When a gripper lets go of a round blank, something must press the blank home in its tray. Design the plate that does this; each robot has two, so 600 a year.

Everything is centred on the gripper's axis. Three guide pins, 5 mm across, carry the plate from behind at 60°, 180° and 300° on a 48 mm circle. Each ends in an M4 thread 4.5 mm long. A spring of 7 mm outside diameter sits round each pin and bears on the plate's back. The three together push with 5 N at first and 17 N after 36 mm of travel, where the plate comes to rest on the fingers.

The fingers stand at 0°, 120° and 240°. Their gripping noses close to a radius of 42.5 mm, and the plate must pass between them. Blanks are flat discs of 90 to 100 mm. Expect coolant and swarf.

Three pins at 120° ask for a triangle. Its corners are rounded to a 5 mm radius about the pins, so they reach 29 mm from the axis and pass well inside the closed noses. Each corner gives its 7 mm spring a full seat, and leaves 3 mm of steel round the thread.

The middle is cut out, leaving ribs 5 mm wide. Swarf and coolant fall through instead of lying under the blank, and the plate weighs only about 30 g. With 17 N at most, the ribs are hardly loaded. Between the corners they cross the fingers, so the plate can rest there at the end of its travel.

The thickness, 4.76 mm, takes the whole 4.5 mm thread of each pin, so no nuts stand out toward the blank. It is a flat profile in mild steel, laser-cut without tooling, tapped M4 in three places, and blackened.

The model, in FreeCAD:

```python
"""Pusher. Springs push it against the workpiece, to seat that in the tray when the jaws open."""

import math

import FreeCAD as App
import Part
from FreeCAD import Vector

PLATE = 4.76
PUSHER_PCD = 48
PUSHER_TIP = 5
PUSHER_RIB = 5


def polar_points(radius):
    angles = [math.radians(a) for a in (60, 180, 300)]
    return [Vector(radius * math.cos(a), radius * math.sin(a), 0) for a in angles]


def rounded_triangle(radius, corner_radius):
    points = polar_points(radius)
    outline = Part.makePolygon(points + points[:1])
    prism = Part.Face(outline).extrude(Vector(0, 0, PLATE))
    corners = [e for e in prism.Edges if e.BoundBox.ZLength > PLATE / 2]
    return prism.makeFillet(corner_radius, corners)


pusher = rounded_triangle(PUSHER_PCD / 2 + 2 * PUSHER_TIP, PUSHER_TIP)
window = rounded_triangle(PUSHER_PCD / 2 + 2 * (PUSHER_TIP - PUSHER_RIB), 8)
pusher = pusher.cut(window)
for point in polar_points(PUSHER_PCD / 2):
    pusher = pusher.cut(Part.makeCylinder(2, PLATE, point))  # M4, for the pins

result = pusher
Part.show(result)
```
